The left track of a pool robot needs a side cover that keeps fingers and twigs out, lets water through and holds a foam float. Coordinates run outward from the robot's middle, rearward from the front axle and up from the floor. The track's outer edge is at 197, and its outline runs round radii of 68 and 37.6 with axles 337 apart. Near that edge its inner face lies 5.4 inside the outline, and the wheels within it reach out to 191.5. The hull's wall, at 152, has pins 4.3 across and 5 long at (178, 36), (178, 74), (274, 28) and (274, 54), and latch windows 13 wide and 3.2 high, centred on (124, 61.1) and (240, 45.1), where it is 3.4 and 3.5 thick. A fixed disc on the front axle, 2.5 thick and with its face at 182.5, offers a 3.3 hole 15 above the axle and a window 8 wide and 2.8 high, 7.6 below it. Two posts, on the front pins, must carry the float, whose holes are 9.6 across. Expect sun, knocks of about 0.5 J against pool walls, removal with a screwdriver, and 60,000 a year.

Frequent removal speaks for clips, and sun for ASA. The cover is a 2.5 mm shell moulded with all its posts and clips behind it. Its raised rear panel is hollowed by 1.5 from behind, and so 2.5 thick too. Left solid it would be 4 thick, which invites sinks and warping and takes about 2.5 times as long to cool. The four long posts with their bores and the two long clips run on to the panel's back. The cover's edge stays 7 inside the track's outline, so the track meets the floor and a wall ahead first. A wall alongside meets the cover, which stands up to 4 further out than the track.

Four hollow posts reach 46.5 mm back onto the hull's pins and pass side knocks straight into the hull. They are 9 across at the tip, and the front two thread through the float.

Two long clips catch the hull's wall by 0.7. The nose would flap on its own, so three short posts rest on the axle's disc. One has a 3 mm pilot for the disc's hole, and a third clip hooks in below. That clip is only 17 long, yet catching 0.7 strains it by less than 1%.

Slots and a grid of small openings let water through. A screwdriver reaches the two front clips through them; the rear one is freed from inside the hull.

The model, in FreeCAD:

```python
"""Left cover."""

import FreeCAD as App
import Part
from FreeCAD import Vector
import math

WALL = 2.5
FINE = 0.6  # draft of posts, bores and clips
LEAN = math.tan(math.radians(FINE))
LEAD_IN = 0.6
WHEELBASE = 337
FRONT_R = 68  # over the ribs
FRONT_TEETH = 40
REAR_TEETH = 21
BAND = 3
RIB_H = 2.4
FRONT_PITCH_R = FRONT_R - RIB_H - BAND / 2
REAR_PITCH_R = FRONT_PITCH_R * REAR_TEETH / FRONT_TEETH
REAR_R = REAR_PITCH_R + RIB_H + BAND / 2
SPAN = math.hypot(WHEELBASE, FRONT_R - REAR_R)
TILT = math.degrees(math.asin((FRONT_R - REAR_R) / SPAN))  # of the line of centres
FRONT_AXLE = (0, FRONT_R)
REAR_AXLE = (WHEELBASE, REAR_R)
TRACK_OUT = 197
STUB_END = 180
COVER_IN, COVER_FACE, COVER_TOP, COVER_INSET = 193, 199.5, 201, 7
GRID_START, GRID_COUNT = Vector(0, 68, 63), 8
GRID_DOWN, GRID_UP = Vector(0, 13.8, -6.9), Vector(0, 14.4, 4.7)
COVER_POSTS = [(178, 36), (178, 74), (274, 28), (274, 54)]
CLIP_CATCH = 0.7
# clips: y, z, width, thick, way; the barb points up (1) or down (-1)
COVER_CLIPS = [(124, 62, 12, 2.6, 1), (240, 46, 12, 2.6, 1)]
HUB_PILOT, HUB_PILOT_D = (0, FRONT_R + 15), 3
# they hold the cover's nose on the wheel disc
HUB_POSTS = [HUB_PILOT, (-14, FRONT_R - 2.5), (14, FRONT_R - 2.5)]
HUB_CLIP = (0, FRONT_R - 8.5, 7, 2.2, -1)
SIDE = 152
TUB_TOP = 155
TUB_WALL = 2.4
PANEL_DRAFT = 35


def pegs(places, d, root, tip):
    """Round posts or core pins along x, d across at the tip and drafted toward the root."""
    wide = d + 2 * abs(tip - root) * LEAN
    ends = (wide, d) if tip > root else (d, wide)
    return [
        Part.makeCone(ends[0] / 2, ends[1] / 2, abs(tip - root), Vector(min(root, tip), y, z), Vector(1, 0, 0))
        for y, z in places
    ]


def outline(*points):
    return Part.Face(Part.makePolygon([*points, points[0]]))


def lead_in(place, d, face):
    """The ring that chamfers a spigot's end, from that face on along +x."""
    r = d / 2
    y, z = place
    section = outline(
        Vector(face, y + r - LEAD_IN, z),
        Vector(face + LEAD_IN + 0.3, y + r + 0.3, z),
        Vector(face, y + r + 0.3, z),
    )
    return section.revolve(Vector(face, y, z), Vector(1, 0, 0), 360)


def polar(radius, degrees, centre=(0, 0)):
    return Vector(
        0,
        centre[0] + radius * math.cos(math.radians(degrees)),
        centre[1] + radius * math.sin(math.radians(degrees)),
    )


def clip(at, root, outer, inner):
    """A finger that reaches along -x from its root, and catches a wall between outer and inner."""
    y, z, width, thick, way = at
    inside = inner - 0.15
    more = 2 * (root - inside + 5) * LEAN
    ends = []
    for x, extra in ((root, more), (inside - 5, 0)):
        w, t = (width + extra) / 2, (thick + extra) / 2
        corners = [(-w, -t), (w, -t), (w, t), (-w, t), (-w, -t)]
        ends.append(Part.makePolygon([Vector(x, y + u, z + v) for u, v in corners]))
    finger = Part.makeLoft(ends, True, True)
    notch = [(inside, -CLIP_CATCH), (outer + 0.3, -CLIP_CATCH), (outer + 0.3, 2), (inside, 2)]
    ramp = [(inside - 5.5, -1.3), (inside - 1, 0.2), (inside - 5.5, 2)]
    for shape in (notch, ramp):
        section = outline(*(Vector(x, y - width, z + way * (thick / 2 + v)) for x, v in shape))
        finger = finger.cut(section.extrude(Vector(0, 2 * width, 0)))
    return finger


def side_face(z):
    """x of the hull's drafted inner wall."""
    return SIDE - TUB_WALL - (TUB_TOP - z) * LEAN


def cover_outline(inset=0.0):
    """The outline round the two wheels, in the plane x = 0."""
    front_r, rear_r = FRONT_R - COVER_INSET - inset, REAR_R - COVER_INSET - inset
    top, bottom = 90 - 2 * TILT, -90
    front = [polar(front_r, a, FRONT_AXLE) for a in (top, 180 - TILT, bottom)]
    rear = [polar(rear_r, a, REAR_AXLE) for a in (bottom, -TILT, top)]
    return Part.Wire([
        Part.Arc(*front).toShape(),
        Part.LineSegment(front[2], rear[0]).toShape(),
        Part.Arc(*rear).toShape(),
        Part.LineSegment(rear[2], front[0]).toShape(),
    ])


def cover_loft(*sections):
    """A solid through cover outlines, each given by its x and inset."""
    return Part.makeLoft([cover_outline(inset).translated(Vector(x, 0, 0)) for x, inset in sections], True, True)


def panel(root, tip):
    """The raised panel from root to tip, narrowing by its draft."""
    inset = (tip - root) * math.tan(math.radians(PANEL_DRAFT))
    up, down = Vector(GRID_UP).normalize(), Vector(GRID_DOWN).normalize()
    shift = (up + down) * (inset / up.cross(down).Length)  # moves both front edges in by the inset
    corner = GRID_START + GRID_UP + GRID_DOWN * 0.5
    front = outline(corner, corner + GRID_DOWN * 9, Vector(0, 400, 0), Vector(0, 400, 110), corner + GRID_UP * 8)
    front = front.translated(Vector(root, 0, 0)).extrude(Vector(tip - root, 0, 0) + shift)
    return front.common(cover_loft((root, 11), (tip, 11 + inset)))


def patch(at, long, wide, end=None):
    return outline(
        at,
        at + GRID_UP * long,
        at + GRID_UP * long - GRID_DOWN * (end or wide),
        at - GRID_DOWN * wide,
    )


def within(faces, border):
    return [part for face in faces for part in face.common(border).Faces]


def cover_openings():
    """The long slots and the grid of holes; and the ramps that run on from the grid's rows."""
    start = GRID_START
    ramps = [patch(start - GRID_UP * row + GRID_DOWN * 7, 0.64, 6.75) for row in range(GRID_COUNT)]
    ramps = within(ramps, Part.Face(cover_outline(11)))
    openings = []
    for column in range(GRID_COUNT):
        wide = 0.24 + 0.04 * column
        openings.append(patch(start + GRID_UP - GRID_DOWN * column, 7, wide, wide + 0.25))
        for row in range(GRID_COUNT):
            openings.append(patch(start - GRID_UP * row - GRID_DOWN * column, 0.64, wide + 0.06))
    openings = within(openings, Part.Face(cover_outline(7.5)))
    low = outline(Vector(0, -70, -22.5), Vector(0, 230, -22.5), Vector(0, 230, 22.5), Vector(0, -70, 22.5))
    ends = within(ramps, low)
    return [face for face in openings + ends if face.Area > 9], ramps


def raised(faces, root, tip):
    return [face.translated(Vector(root, 0, 0)).extrude(Vector(tip - root, 0, 0)) for face in faces]


def make_left_cover():
    back, panel_back = COVER_FACE - WALL, COVER_TOP - WALL
    openings, ramps = cover_openings()
    cover = cover_loft((COVER_IN, 0), (TRACK_OUT, 0.1), (COVER_FACE, 4.5))
    cover = cover.cut(cover_loft((COVER_IN - 1, 2.2), (TRACK_OUT - 1.4, 2.4), (back, 5)))
    cover = cover.fuse(panel(COVER_FACE, COVER_TOP)).removeSplitter()
    cover = cover.cut(panel(back - 2, panel_back))  # hollows the panel; begun 2 below the back, it leaves the sloping edge a full wall too
    cover = cover.cut(raised(openings, back, back + 4))
    cover = cover.cut(raised(ramps, COVER_FACE - 1, COVER_FACE + 1))
    # behind it; a screwdriver frees the two front clips through the openings, the rear one is reached from inside the hull
    cover = cover.multiFuse(pegs(COVER_POSTS, 9, panel_back, SIDE)).removeSplitter()
    cover = cover.cut(pegs(COVER_POSTS, 3.8, SIDE - 1, panel_back))
    cover = cover.multiFuse(pegs(HUB_POSTS, 4.6, back, STUB_END + WALL)).removeSplitter()
    cover = cover.multiFuse(pegs([HUB_PILOT], HUB_PILOT_D, STUB_END + WALL, STUB_END + 0.2))
    cover = cover.cut(lead_in(HUB_PILOT, HUB_PILOT_D, STUB_END + 0.2))
    clips = [clip(HUB_CLIP, back, STUB_END + WALL, STUB_END)]
    for at in COVER_CLIPS:
        clips.append(clip(at, panel_back, SIDE, side_face(at[1])))
    return cover.multiFuse(clips).removeSplitter()


result = make_left_cover()
Part.show(result)
```
